- Job: the cross plate that holds the ribs of a 540 mm wide centre body in line. A separate tube ahead of it carries the wings' bending.
- Datum: x from the centreline, z from the chord plane.
- 3 mm plates stand at x ±68.5 and ±170, and 1.5 mm ribs at ±135, ±203 and ±235. The ±68.5 plates are in place first, and the spar comes up to them from below; the others then come down on it.
- 3 mm end ribs: inner faces at ±267.
- Shells above and below: supplied inner surfaces.
- Avionics tray between the ±68.5 plates: underside at z 13.8.
- Hatch rim passes over it from x 90 to 110 on each side, up to 6 mm under the shell.
- The tube's collar is bonded to the front face at x 0, on 16 × 16 mm.
- Leads cross at (±32, −6) and (±86, 13).
- Needed: 200 a year.
- Load: 120 N of vertical shear a side in a 3 g turn.

The tube takes the bending, so this plate needs only shear strength and accurate slots. Laser-cut 3 mm birch plywood gives both.

The spar rises into the inner plates, and the other ribs come down on it, so every slot opens upward from the chord plane and half-laps with its rib. The weakest loaded section is the 16 mm tab at each end. There 1.5 × 120 N ÷ (16 × 3 mm²) is 3.75 MPa, which is under half of the 9 MPa or so that birch plywood bears in panel shear. At the ±68.5 plates about 24 mm of height is left under the slot, and the stress is 2.5 MPa.

At each end a 16 mm tab enters the end rib. Between the inner plates the top is cut down to z 13.8, so that the avionics tray passes over it. Two notches clear the hatch rim. The leads pass through round holes of 24 and 18 mm, which leave no sharp corners in the plate. The middle stays solid for the collar's glued foot.

The part in CadQuery (millimetres):

```python
"""Centre spar, drawn flat: X runs along the span from the centreline, and Y is the height over the chord plane, the brief's z.

The functions for the outer form have Y aft and Z up instead; there the plate stands at y = SPAR_Y.
"""

import math
import cadquery as cq

ROOT = 270  # where a wing comes off the centre body
WING_END = 937
ROOT_ROW = (-114, 371, 56)  # leading edge, trailing edge, thickness
END_ROW = (0, 430, 47)
CENTRE_ROW = (-236, 436, 57)
CENTRE_BLEND = (106, 110, 100)  # how far each of the three reaches along the span
EDGE = 0.8  # half the trailing edge's thickness
CAMBER = 0.08  # reflexed
HUMP_H, HUMP_W = 51, 88
CHIN_H, CHIN_W = 9, 120
SKIN = 0.9
BOND = 0.15  # glue line between frame and skin, and in printed seats
SEAM = 0.09  # half the glue line between two skins
HATCH_HALF = 100
HATCH_RIB = (1.2, 12, 5)
HATCH_BEAD = (-9.4, -7.6)  # this and RIM lie so far outside the hatch's edge
RIM = (-6, 9)
FALSE_RIB_T = 1.5
FALSE_RIB_X = {"Inner": 135, "Middle": 203, "Outer": 235}
PLY = 3
SLOT = PLY + 0.15
TAB = 16
SPAR_Y = 99
LONGERON_X = 68.5
SIDE_RIB_X = 170
TRAY_T = 3.2
TRAY_Z = 17


def fade(x, width):
    return math.exp(-(abs(x) / width) ** 2.4)


def station(x):
    """Leading edge, trailing edge and thickness of the centre body and inner wing at x."""
    wing = [a + (b - a) * (abs(x) - ROOT) / (WING_END - ROOT) for a, b in zip(ROOT_ROW, END_ROW)]
    return [v + (centre - v) * fade(x, width) for v, centre, width in zip(wing, CENTRE_ROW, CENTRE_BLEND)]


def airfoil(u, thickness, side):
    """Height of the upper (side 1) or depth of the lower (side -1) surface at the fraction u of the chord."""
    return thickness * math.sqrt(u) * (1 - u) * (1.66 - 0.95 * u + 0.55 * u * u) * (1 + side * CAMBER * (1 - 1.5 * u)) + EDGE * u


def surface(x, t, side):
    """A point of the outer surface; t runs from 0 at the leading edge to 1 at the trailing edge."""
    lead, trail, thickness = station(x)
    u = math.sin(t * math.pi / 2) ** 2
    if side > 0:
        s = x / (HUMP_W * (1 - 0.1 * u * u))
        swell = HUMP_H * u ** 0.6 * (1 - u ** 6) * math.exp(-0.3 * s ** 2 - 0.7 * s ** 4)
    else:
        swell = CHIN_H * (math.sqrt(u / 0.02) * math.exp(0.5 - u / 0.04) - 3 * u * (1 - u) ** 3) * fade(x, CHIN_W)
    return cq.Vector(x, lead + u * (trail - lead), side * (SEAM + airfoil(u, thickness, side) + swell))


def under(x, t, side, depth):
    """The point in the same section that lies depth under the outer surface."""
    if not depth:
        return surface(x, t, side)
    t = min(t, 0.995)
    along = surface(x, t + 1e-4, side) - surface(x, max(t - 1e-4, 0), side)
    normal = (surface(x + 0.01, t, side) - surface(x - 0.01, t, side)).cross(along).normalized() * side
    return surface(x, t, side) - cq.Vector(0, normal.y, normal.z) * (depth / (1 - normal.x ** 2))


def height(x, y, side, depth=0):
    """z of the surface that lies depth under the skin, over the place x, y."""
    low, high = 0, 1
    for _ in range(18):
        t = (low + high) / 2
        point = under(x, t, side, depth)
        low, high = (t, high) if point.y < y else (low, t)
    return point.z


def frame_edge(x, y, side, thickness=PLY):
    """Where a plate that stands along X at y ends under the skin."""
    return side * min(side * height(x, y + way * thickness / 2, side, SKIN + BOND) for way in (-1, 1))


def steps(a, b, count, crowd=1):
    """From a to b; with crowd over 1 the steps are shorter near a."""
    return [a + (b - a) * (k / count) ** crowd for k in range(count + 1)]


def frame_outline(y, left, right, count, thickness=PLY, inset=0):
    upper, lower = ([(x, frame_edge(x, y, side, thickness) - side * inset) for x in steps(left, right, count)] for side in (1, -1))
    return (
        cq.Workplane("XY")
        .moveTo(*upper[0])
        .spline(upper[1:], includeCurrent=True)
        .lineTo(*lower[-1])
        .spline(lower[-2::-1], includeCurrent=True)
        .close()
    )


def rim_notch(*ends):
    """Room in a plate's top edge, between two of its points, for the hatch's rim and bead."""
    (a, a_top), (b, b_top) = sorted(ends)
    return cq.Workplane("XY").polyline([(a, a_top - HATCH_RIB[2] - 1), (b, b_top - HATCH_RIB[2] - 1), (b, 70), (a, 70)]).close()


def slots(places, width):
    """Cutters for slots that are open at the top and end at half height."""
    return cq.Workplane("XY").pushPoints(places).rect(width, 80, centered=(True, False)).extrude(PLY, both=True)


half = ROOT - PLY
spar = (
    frame_outline(SPAR_Y, -half, half, 44)
    .extrude(PLY / 2, both=True)
    .union(cq.Workplane("XY").box(2 * ROOT, TAB, PLY))
    .cut(slots([(0, TRAY_Z - TRAY_T)], 2 * LONGERON_X))  # under the avionics tray
    .cut(slots([(hand * x, 0) for hand in (1, -1) for x in (LONGERON_X, SIDE_RIB_X)], SLOT))
    .cut(slots([(hand * x, 0) for hand in (1, -1) for x in FALSE_RIB_X.values()], FALSE_RIB_T + 0.15))
)
for hand in (1, -1):
    notch = rim_notch(*[(hand * x, frame_edge(x, SPAR_Y, 1)) for x in (HATCH_HALF + HATCH_BEAD[0] - 1, HATCH_HALF + RIM[1] + 1)])
    spar = spar.cut(notch.extrude(PLY, both=True))
for x, z, radius in ((32, -6, 12), (86, 13, 9)):  # cable ways
    spar = spar.cut(cq.Workplane("XY").pushPoints([(x, z), (-x, z)]).circle(radius).extrude(PLY, both=True))

result = spar
```
